When the spring-loaded arm of a wearable support is let go empty, it flies up with about 11 J, and this part has to catch it. It sits on a flat ledge 11 mm behind the hinge axis, centred 28 mm above it and 12 mm deep, formed by a bent bracket and a milled plate that lies on it, each 6 mm thick; a recess in the plate's underside would be shut by the bracket. The arm, 18 mm wide, arrives leaning 27° to the ledge and should touch across its full face. Left and right arms should share one part, 1,000 a year, in dust and sweat.

Eleven joules in so short a space needs a thick block that can be squeezed far. I use 90 Shore A nitrile rubber, 16 mm long and 10 mm deep. It is set flush with the plate's outer face, so that the middle of its depth lies 1 mm inside the plate's underside. Its face slopes at 27°, so the arm lands flat on it, and its height runs from 11 to 19 mm. Squeezed to half its mean height of 15 mm, it takes the blow with a mean force of 11 J / 7.6 mm = 1.4 kN; the peak is higher and has to be tested.

A round tab, 6.3 mm across and 2 mm thick, hangs below the base. It lies in the plate's recess and the bracket shuts it in, so no glue or screw is needed. The tab is in the middle of the depth, so the same piece fits left and right. The slope alone could be cut from 10 mm sheet, but the tab, thinner than the block, could not, so it is pressed in a mould that parts through the tab.

The model, in build123d:

```python
"""Buffer. A wedge whose face lies flat on the raised arm, with a tab in its middle, so that it serves left and right.

The origin is the middle of the base, on the ledge: x runs down, z from the ledge toward the arm. The hinge axis lies at x = 28, z = 11.
"""

from math import cos, radians, sin, tan
from build123d import *

HINGE_AT = (78, -11)  # down, back; the ledge lies at 0 back
FLEX = 13
FLEX_UP = 140
TONGUE_IN = 1
TANG_OUT = 11
PAD_SINK = 2.2
BUFFER_AT, BUFFER_W, BUFFER_T = 50, 16, TANG_OUT - TONGUE_IN  # place (down, as for the hinge), length and depth
TAB_D = 6.3
TAB_T = 2
LINK_W = 18


def outline(corners):
    """A face through corners (x, y, radius); a radius shrinks to what its two sides have room for."""
    points, marks = [Vector(x, y) for x, y, _ in corners], []
    for k, at in enumerate(points):
        back, on = points[k - 1] - at, points[(k + 1) % len(points)] - at
        half = radians(back.get_angle(on)) / 2
        if half > radians(89.8):
            continue
        cut = min(corners[k][2] / tan(half), 0.47 * back.length, 0.47 * on.length)
        back, on = back.normalized(), on.normalized()
        crown = at + (back + on).normalized() * cut * (1 - sin(half)) / cos(half)
        marks.append((at + back * cut, crown, at + on * cut))
    edges = []
    for last, mark in zip(marks[-1:] + marks, marks):
        edges.append(Edge.make_line(last[2], mark[0]))
        if (mark[0] - mark[2]).length > 1e-6:
            edges.append(Edge.make_three_point_arc(*mark))
    face = Face(Wire(edges))
    return face if face.normal_at().Z > 0 else -face


lean, half = radians(180 - FLEX - FLEX_UP), BUFFER_W / 2
height = (HINGE_AT[0] - BUFFER_AT) * tan(lean) - HINGE_AT[1] - LINK_W / 2 / cos(lean)
with BuildPart() as buffer:
    with BuildSketch(Plane.XZ):
        add(outline([(-half, 0, 0.5), (half, 0, 0.5), (half, height - half * tan(lean), 1), (-half, height + half * tan(lean), 1)]))
    extrude(amount=BUFFER_T / 2, both=True)
    with Locations((0, 0, -PAD_SINK)):
        Cylinder(TAB_D / 2, TAB_T, rotation=(90, 0, 0))

result = buffer.part
```
